This middle section of a servo housing, 40.8 × 20.2 mm with 2.4 mm corners, joins a cover at Z 2 and a gear housing at Z 14, whose mouth is 39.2 × 18.2 × 1.4 mm, less its corners beyond X ±16.1, Y ±5.8; four 2 mm screws pass at X ±17.9, Y ±7.6. On the centre line it locates a 6 mm bore bearing from Z 15.7 at X −11.2, over a sensor (nose Ø4, face at Z 13.2, M1.6 screws at Y ±6.5); a Ø2 pin from Z 10.65 at X −0.7, with a Ø15.3 wheel at Z 14.3 to 15.2; a Ø3.6 × 1.45 bush from Z 17.15 at X 7.7, inside a turning hat of Ø7.5 bore; and a Ø15 × 12 motor below Z 13.2 at X 8.3, with a Ø5 boss, a 5.85 mm wide terminal block from X 0 and up to Z 3.4, a Ø3.8 pinion to Z 15.6 and screws at Y ±5.5. A 17.9 mm wide board rests at Z 4.1 and a 7 × 3.6 mm rubber neck leaves at Z 4.8; the bearing carries 198 N, the motor sheds 3 W, and the axes of bearing, pin and bush must hold within 0.025 mm.

Heat and accurate axes both point to metal, so this is 6061-T6 milled from flat bar and anodised. The bays are cut from below. The deck, spigot, bearing post, pin hole and bush seat are then cut from above in one set-up, which keeps the axes together.

The motor sits in a Ø15.1 seat, close enough to pass its heat into the metal. The bush has to stand directly above the motor pinion, so a Ø7 hood carries it, 0.25 mm inside the turning hat. A channel 15.8 mm wide runs under hood and post, because the Ø15.3 wheel can only enter sideways.

The post is milled to 5.99 mm; anodising brings it to the bearing's 6 mm. The spigot is 0.04 mm a side smaller than the mouth. Ledges at Z 4.1 carry the board. The notch for the rubber neck ends at Z 6.35, so that with the cover it squeezes the neck to 3.1 mm.

CAD program (FreeCAD, mm):

```python
"""Middle case."""

import FreeCAD as App
import Part
from FreeCAD import Vector
import math

CASE_L = 40.8
CASE_W = 20.2
CASE_R = 2.4
COVER_TOP = 2.0
MIDDLE_TOP = 14.0
SCREW_X = 17.9
SCREW_Y = 7.6
SCREW_CLEAR = 2.2
SCREW_SPOTS = [(i * SCREW_X, j * SCREW_Y) for i in (-1, 1) for j in (-1, 1)]
OUTPUT_X = -11.2
# Module and teeth of each gear
MOTOR_PINION, WHEEL_1 = (0.3, 10), (0.3, 50)
PINION_2, WHEEL_3 = (0.3, 11), (0.3, 45)
PINION_3, OUTPUT_WHEEL = (0.5, 11), (0.5, 31)
WHEEL_1_OUTSIDE = 15.3


def centres(pinion, wheel):
    module, teeth = pinion
    return module * (teeth + wheel[1]) / 2


MIDDLE_X = OUTPUT_X + centres(PINION_3, OUTPUT_WHEEL)
FAR_X = MIDDLE_X + centres(PINION_2, WHEEL_3)
MOTOR_X = MIDDLE_X + centres(MOTOR_PINION, WHEEL_1)
PIN_D = 2.0
BORE_LEAD = 0.1
PIN_L = 13.8
PIN_LEAD = 0.2
PIN_TOP = 24.45
BUSH_D = 3.6
BUSH_L = 1.45
BUSH_PROUD = 0.1
HOOD_BUSH_Z = 17.15
HOOD_PRESS = 0.02  # a light press, as the hood's anodised aluminium gives little
HOOD_SEAT_D = BUSH_D - HOOD_PRESS
HUB_Z = 15.7
BEARING_BORE = 6  # MR106, static rating 218 N
SEAT_LEAD = 0.3
MOUTH_L = 39.2
MOUTH_W = 18.2
CORNER_FILLET = 1.1
POST_R = 1.8
DECK_Z, DECK_TOP, SPIGOT_FIT, POST_GAP = 13.2, 15.2, 0.04, 0.3
POST_FOOT_D, POST_BORE, POST_TOP = 7.0, 4.03, 18.1
POST_D = BEARING_BORE - 0.01  # anodising brings it up to the bearing's bore
HOOD_D, HOOD_ROOM_D, HOOD_ROOM_TOP, REGISTER_D, REGISTER_TOP = 7.0, 4.5, 15.9, 5.03, 14.1
HOOD_TOP = HOOD_BUSH_Z + BUSH_L - BUSH_PROUD
CHANNEL_W = WHEEL_1_OUTSIDE + 0.5  # wheel 1 slides in along it, under the hood and the post
PIN_HOLE_D, PIN_PILOT_D, PIN_PILOT_Z, PIN_BOSS_D = 2.02, 1.8, 10.0, 3.8
PIN_HOLE_Z = PIN_TOP - PIN_L + PIN_LEAD - (PIN_D - PIN_PILOT_D) / 2  # the pin's chamfer stands on this step
UNIT_SCREW_CLEAR, UNIT_SCREW_BORE = 1.8, 3.5
MOTOR_SCREW_Y = 5.5
UNIT_SCREW_D = 1.6
POT_SCREW_Y = 6.5
MOTOR_SCREW_SPOTS = [(MOTOR_X, j * MOTOR_SCREW_Y) for j in (-1, 1)]
POT_SCREW_SPOTS = [(OUTPUT_X, j * POT_SCREW_Y) for j in (-1, 1)]
BAY_X, BAY_W, BAY_R, SEAT_D, SEAT_WALL = (-19.0, 6.0), 16.8, 1.7, 15.1, 1.2
CORNER_R, FAR_BAY_X, FAR_BAY_W = 2.1, (12.0, 19.0), 9.6
LEDGE_X, LEDGE_W = (-15.4, -1.2), 18.2
WIRE_WAY_W, WIRE_WAY_TOP = 6.0, 3.6
BOARD_Z = 3.1
BOARD_T = 1.0
LEDGE_Z = BOARD_Z + BOARD_T
LEAD_Z = 4.8
NECK_W = 7.0
NOTCH_H = 3.1  # case and cover squeeze the neck to this, and so grip the lead


def toward(start, target, distance):
    return start + (target - start).normalize() * distance


def line(start, end):
    return Part.LineSegment(start, end).toShape()


def arc(centre, radius, start, end):
    """The shorter arc from start to end."""
    return Part.Arc(start, toward(centre, (start + end) * 0.5, radius), end).toShape()


def rounded_outline(corners):
    """A face with square corners, each given as X, Y and radius."""
    points = [Vector(x, y, 0) for x, y, _ in corners]
    arcs = []
    for i, (x, y, radius) in enumerate(corners):
        start = toward(points[i], points[i - 1], radius)
        end = toward(points[i], points[(i + 1) % len(points)], radius)
        arcs.append((start + end - points[i], radius, start, end))
    edges = []
    for i, (centre, radius, start, end) in enumerate(arcs):
        edges.append(line(arcs[i - 1][3], start))
        edges.append(arc(centre, radius, start, end))
    return Part.Face(Part.Wire(edges))


def prism(outline, bottom, top):
    return outline.translated(Vector(0, 0, bottom)).extrude(Vector(0, 0, top - bottom))


def cylinder(d, x, y, bottom, top):
    return Part.makeCylinder(d / 2, top - bottom, Vector(x, y, bottom))


def top_edges(shape, top):
    return [e for e in shape.Edges if abs(e.CenterOfMass.z - top) < 0.001]


def span(xs, width, radius):
    """A rounded rectangle from one X to another, centred across the case."""
    y = width / 2
    return rounded_outline([(xs[0], -y, radius), (xs[1], -y, radius), (xs[1], y, radius), (xs[0], y, radius)])


def room_outline(length, width, gap=0.0):
    """A rectangle that keeps a gap to the top case's four screw posts."""
    x, y = SCREW_X - POST_R - gap, SCREW_Y - POST_R - gap
    corners = []
    for i, j in ((1, 1), (-1, 1), (-1, -1), (1, -1)):
        corner = [
            (i * length / 2, j * y, CORNER_FILLET),
            (i * x, j * y, POST_R + gap),
            (i * x, j * width / 2, CORNER_FILLET),
        ]
        corners += corner if i == j else corner[::-1]
    return rounded_outline(corners)


def bay_outline():
    """The room for sensor and board, between the corner posts, the motor's seat and the middle pin's boss."""
    motor, boss = Vector(MOTOR_X, 0, 0), Vector(MIDDLE_X, 0, 0)
    motor_r, boss_r = SEAT_D / 2 + SEAT_WALL, PIN_BOSS_D / 2
    sides, left_ends, boss_ends = [], [], []
    for j in (-1, 1):
        post = Vector(-SCREW_X, j * SCREW_Y, 0)
        # Centres of the four fillets on this side
        x, y = BAY_X[0] + BAY_R, BAY_W / 2 - BAY_R
        reach = CORNER_R + BAY_R
        a = Vector(x, j * (SCREW_Y - math.sqrt(reach**2 - (x + SCREW_X) ** 2)), 0)
        b = Vector(-SCREW_X + math.sqrt(reach**2 - (y - SCREW_Y) ** 2), j * y, 0)
        c = Vector(MOTOR_X - math.sqrt((motor_r + BAY_R) ** 2 - y**2), j * y, 0)
        gap = MOTOR_X - MIDDLE_X
        dx = ((boss_r + BAY_R) ** 2 - (motor_r + BAY_R) ** 2 + gap**2) / (2 * gap)
        d = Vector(MIDDLE_X + dx, j * math.sqrt((boss_r + BAY_R) ** 2 - dx**2), 0)
        # Points where the fillets meet their neighbours
        a_left, a_post = a - Vector(BAY_R, 0, 0), toward(a, post, BAY_R)
        b_post, b_side = toward(b, post, BAY_R), b + Vector(0, j * BAY_R, 0)
        c_side, c_motor = c + Vector(0, j * BAY_R, 0), toward(c, motor, BAY_R)
        d_motor, d_boss = toward(d, motor, BAY_R), toward(d, boss, BAY_R)
        sides.append([
            arc(a, BAY_R, a_left, a_post),
            arc(post, CORNER_R, a_post, b_post),
            arc(b, BAY_R, b_post, b_side),
            line(b_side, c_side),
            arc(c, BAY_R, c_side, c_motor),
            arc(motor, motor_r, c_motor, d_motor),
            arc(d, BAY_R, d_motor, d_boss),
        ])
        left_ends.append(a_left)
        boss_ends.append(d_boss)
    edges = sides[0] + [arc(boss, boss_r, *boss_ends)] + sides[1][::-1] + [line(*left_ends)]
    return Part.Face(Part.Wire(edges))


def spigot_outline():
    return room_outline(MOUTH_L - 2 * SPIGOT_FIT, MOUTH_W - 2 * SPIGOT_FIT, POST_GAP)


case = prism(span((-CASE_L / 2, CASE_L / 2), CASE_W, CASE_R), COVER_TOP, MIDDLE_TOP)
case = case.cut([cylinder(SCREW_CLEAR, x, y, COVER_TOP - 1, MIDDLE_TOP + 1) for x, y in SCREW_SPOTS])

# Spigot for the top case, the lower bearing's post, and the hood that carries gear 2 over the motor's pinion
spigot = prism(spigot_outline(), MIDDLE_TOP, DECK_TOP)
spigot = spigot.makeChamfer(SEAT_LEAD, top_edges(spigot, DECK_TOP))
foot = cylinder(POST_FOOT_D, OUTPUT_X, 0, DECK_TOP, HUB_Z)
post = cylinder(POST_D, OUTPUT_X, 0, DECK_TOP, POST_TOP)
post = post.makeChamfer(SEAT_LEAD, top_edges(post, POST_TOP))
hood = cylinder(HOOD_D, FAR_X, 0, DECK_TOP, HOOD_TOP)
case = case.fuse(spigot).fuse(foot.fuse(post)).fuse(hood).removeSplitter()

# Channel for wheel 1, level with the joint face; it opens the hood's window
case = case.cut(
    Part.makeBox(CHANNEL_W, CASE_W, HUB_Z - MIDDLE_TOP, Vector(MIDDLE_X - CHANNEL_W / 2, -CASE_W / 2, MIDDLE_TOP))
)

# The three gear axes: pilot of the potentiometer, hole of the middle pin and seat of the bush
for tool in (
    cylinder(POST_BORE, OUTPUT_X, 0, DECK_Z, POST_TOP),
    cylinder(PIN_HOLE_D, MIDDLE_X, 0, PIN_HOLE_Z, MIDDLE_TOP),
    Part.makeCone(
        PIN_HOLE_D / 2, PIN_HOLE_D / 2 + BORE_LEAD, BORE_LEAD, Vector(MIDDLE_X, 0, MIDDLE_TOP - BORE_LEAD)
    ),
    cylinder(PIN_PILOT_D, MIDDLE_X, 0, PIN_PILOT_Z, MIDDLE_TOP),
    cylinder(SCREW_CLEAR, FAR_X, 0, HOOD_ROOM_TOP, HOOD_TOP),
    cylinder(HOOD_SEAT_D, FAR_X, 0, HOOD_BUSH_Z, HOOD_TOP),
):
    case = case.cut(tool)

# Holes for the screws of motor and potentiometer
for x, y in MOTOR_SCREW_SPOTS:
    case = case.cut(cylinder(UNIT_SCREW_CLEAR, x, y, DECK_Z, DECK_TOP))
    case = case.cut(cylinder(UNIT_SCREW_BORE, x, y, MIDDLE_TOP, DECK_TOP))
for x, y in POT_SCREW_SPOTS:
    case = case.cut(cylinder(UNIT_SCREW_D, x, y, DECK_Z, DECK_TOP))

# From below: both bays, the motor's seat, which takes its heat, the register of its nose and its pinion's room
case = case.cut(prism(bay_outline(), COVER_TOP, DECK_Z))
case = case.cut(prism(span(FAR_BAY_X, FAR_BAY_W, BAY_R), COVER_TOP, DECK_Z))
case = case.cut(Part.makeCone(SEAT_D / 2 + SEAT_LEAD, SEAT_D / 2, SEAT_LEAD, Vector(MOTOR_X, 0, COVER_TOP)))
for d, top in ((SEAT_D, DECK_Z), (REGISTER_D, REGISTER_TOP), (HOOD_ROOM_D, HOOD_ROOM_TOP)):
    case = case.cut(cylinder(d, MOTOR_X, 0, COVER_TOP, top))

# Ledges for the board, the way that keys the motor's terminal block, and the notch for the strain relief
case = case.cut(prism(span(LEDGE_X, LEDGE_W, BAY_R), COVER_TOP, LEDGE_Z))
case = case.cut(
    Part.makeBox(WIRE_WAY_W, WIRE_WAY_W, WIRE_WAY_TOP, Vector(-WIRE_WAY_W / 2, -WIRE_WAY_W / 2, 0))
)
case = case.cut(
    Part.makeBox(
        NECK_W,
        NECK_W,
        MIDDLE_TOP,
        Vector(-CASE_L / 2 - NECK_W / 2, -NECK_W / 2, LEAD_Z + NOTCH_H / 2 - MIDDLE_TOP),
    )
)

result = case.removeSplitter()
Part.show(result)
```
